Twenty-eight arc magnets, 4.8 mm wide, 1.5 thick and 15 long, with alternating poles and an outer radius of 27.8 mm, need a ring around them that carries their flux from pole to pole and their torque, 3 N m at most, to an end cap. With the cap's shoulder, 58 mm across, as datum, the cap's 55.66 mm spigot reaches 3.7 mm into the ring, the magnets lie from 2.2 to 17.2, and a standing body follows with a 55 mm lip from 20.0 and a flange from 21.0. The ring turns at up to 872 rpm indoors, may be no more than 65 mm outside, and is needed 1,500 times a year.

Because the flux of each pole returns through this ring, it must be magnetic; aluminium would throw much of the torque away. I use S355 tube, with bore and outside turned in one chucking so that the magnets run true, then coated black against rust. The bore is masked and stays bare: a few hundredths of paint on each side would about double the press on the spigot, and the magnets' glue would hold only as well as the paint.

The bore is 55.6 mm, to fit the magnets' backs and leave a 0.06 press on the spigot. The outside is 58, flush with the cap's shoulder. That makes the wall 1.2 mm, which works close to magnetic saturation; a thicker one would add mass at the largest radius.

At 20.5 mm long, the ring runs past the magnets and 0.5 mm over the standing lip, with 0.3 mm of radial clearance, so dust has to turn a corner. It stops 0.5 mm short of the flange. A 0.3 mm chamfer at the front leads the spigot in.

The model, in CadQuery:

```python
"""Rotor ring."""

import cadquery as cq

ROTOR_D = 58
RING_L = 20.5
SEAM, EDGE, LEAD_IN = 0.1, 0.2, 0.3  # chamfers at seams, at free edges and at fits
RING_BORE = 55.6

r_in, r_out = RING_BORE / 2, ROTOR_D / 2

ring = (
    cq.Workplane("XZ")
    .polyline(
        [
            (r_in + LEAD_IN, 0),
            (r_out - SEAM, 0),
            (r_out, SEAM),
            (r_out, RING_L - EDGE),
            (r_out - EDGE, RING_L),
            (r_in + EDGE, RING_L),
            (r_in, RING_L - EDGE),
            (r_in, LEAD_IN),
        ]
    )
    .close()
    .revolve(360, (0, 0), (0, 1))
)

result = ring
```
